The motor of a toy car has a plain shaft, 0.8 mm thick, that ends 6.5 mm from the motor's front face, and this pinion carries its torque of 0.023 mN m to the axle. It drives a 50-tooth gear at 6.25 to 1, module 0.5 and 20°, 26 mm over the tips, its teeth thinned by a profile shift of -0.45 for backlash, on centres of about 14.7 mm. Measured from the same front face, the gear lies between 4.5 and 6.0 mm and floats 0.5 mm either way; a wheel rim limits the room at 12.9 mm. The factory pushes the pinion on, and the thrust goes into the motor's delicate plastic end cap. Yearly need: 100,000.

The ratio gives 8 teeth. I mould them in acetal, 5.2 mm over the tips, with a profile shift of 0.25 that thickens them.

The shaft has no shoulder, so the bore sets the position. It is blind and 3 mm deep; pushed home, the pinion starts 3.5 mm from the motor. At 5 mm long it reaches to 8.5 mm and covers the gear at both ends of its float.

A fully tight bore would load the end cap. Instead the bore is 0.85 mm, and three ribs 0.2 mm wide close it to 0.75 mm over the last 1.5 mm only. They are 0.05 mm tight on the shaft and can give into the room between them. A chamfer, a plain length and ramps lead the shaft in.

Teeth and bore are in one mould half, and the sprue feeds the solid end.

The part in CadQuery (millimetres):

```python
"""Pinion. The mouth of the bore on z = 0."""

from math import acos, cos, pi, radians, sin, tan
import cadquery as cq

LEAD_IN = 0.3  # chamfer of the bore's mouth, and length of the ribs' ramps
MODULE = 0.5
PRESSURE_ANGLE = 20
TIP_CLEARANCE = 0.15  # from tip to root, with the pitch circles touching
TOOTH_ROOT_R = 0.15
GEAR_TEETH = 50
PINION_TEETH = 8
PINION_SHIFT = 0.25  # against undercut
PINION_D = 5.2
PINION_L = 5
PINION_BORE = 0.85
PINION_DEPTH = 3  # the bore is blind, and the shaft stops on its floor
PINION_GRIP = 0.75  # inside three ribs in the bore: they are 0.05 tight on the motor shaft, and give into the room between them
PINION_RIB_W = 0.2
PINION_RIB_L = 1.5  # from the floor; short, so that the press spares the motor's end cap
GEAR_D = MODULE * (GEAR_TEETH + 2)
PITCH_CENTRES = MODULE * (GEAR_TEETH + PINION_TEETH) / 2


def polar(radius, angle):
    return radius * cos(angle), radius * sin(angle)


def involute_gear(teeth, shift, tip_d, mate_d, length):
    """A spur gear, with one tooth on +x; its roots clear the tips of its mate."""
    pressure = radians(PRESSURE_ANGLE)
    base_r = MODULE * teeth / 2 * cos(pressure)
    root_r = PITCH_CENTRES - mate_d / 2 - TIP_CLEARANCE
    start_r, end_r = max(base_r, root_r), tip_d / 2 + MODULE / 10
    radii = [start_r + (end_r - start_r) * (k / 6) ** 2 for k in range(7)]

    def half_gap(radius):
        roll = acos(base_r / radius)
        return (pi / 2 - 2 * shift * tan(pressure)) / teeth - (tan(pressure) - pressure) + (tan(roll) - roll)

    lower, upper = [[polar(r, side * half_gap(r)) for r in radii] for side in (-1, 1)]
    root_angle = half_gap(start_r)

    gap = cq.Workplane("XY").moveTo(*polar(root_r, -root_angle))
    if root_r < base_r:
        gap = gap.lineTo(*lower[0])
    gap = gap.spline(lower[1:], includeCurrent=True).threePointArc((end_r, 0), upper[-1])
    gap = gap.spline(upper[-2::-1], includeCurrent=True)
    if root_r < base_r:
        gap = gap.lineTo(*polar(root_r, root_angle))
    gap = (
        gap.threePointArc((root_r, 0), polar(root_r, -root_angle))
        .close()
        .extrude(length)
        .edges("|Z")
        .edges("<X")
        .fillet(TOOTH_ROOT_R)
    )

    gear = cq.Workplane("XY").circle(tip_d / 2).extrude(length)
    for k in range(teeth):
        gear = gear.cut(gap.rotate((0, 0, 0), (0, 0, 1), (k + 0.5) * 360 / teeth))
    return gear


bore_r, rib_start = PINION_BORE / 2, PINION_DEPTH - PINION_RIB_L
pinion = involute_gear(PINION_TEETH, PINION_SHIFT, PINION_D, GEAR_D, PINION_L)

ribs = (
    cq.Workplane("XY")
    .polarArray(bore_r, 0, 360, 3)
    .rect(bore_r, PINION_RIB_W)
    .extrude(PINION_DEPTH)
)
bore = (
    cq.Workplane("XY")
    .circle(bore_r)
    .extrude(PINION_DEPTH)
    .cut(ribs)
    .union(cq.Workplane("XY").circle(PINION_GRIP / 2).extrude(PINION_DEPTH))
)

# A chamfer and a plain length guide the shaft onto the ribs' ramps
mouth = (
    cq.Workplane("XZ")
    .polyline([
        (0, 0),
        (bore_r + LEAD_IN, 0),
        (bore_r, LEAD_IN),
        (bore_r, rib_start - LEAD_IN),
        (PINION_GRIP / 2, rib_start),
        (0, rib_start),
    ])
    .close()
    .revolve(360, (0, 0, 0), (0, 1, 0))
)

result = pinion.cut(bore).cut(mouth)
```
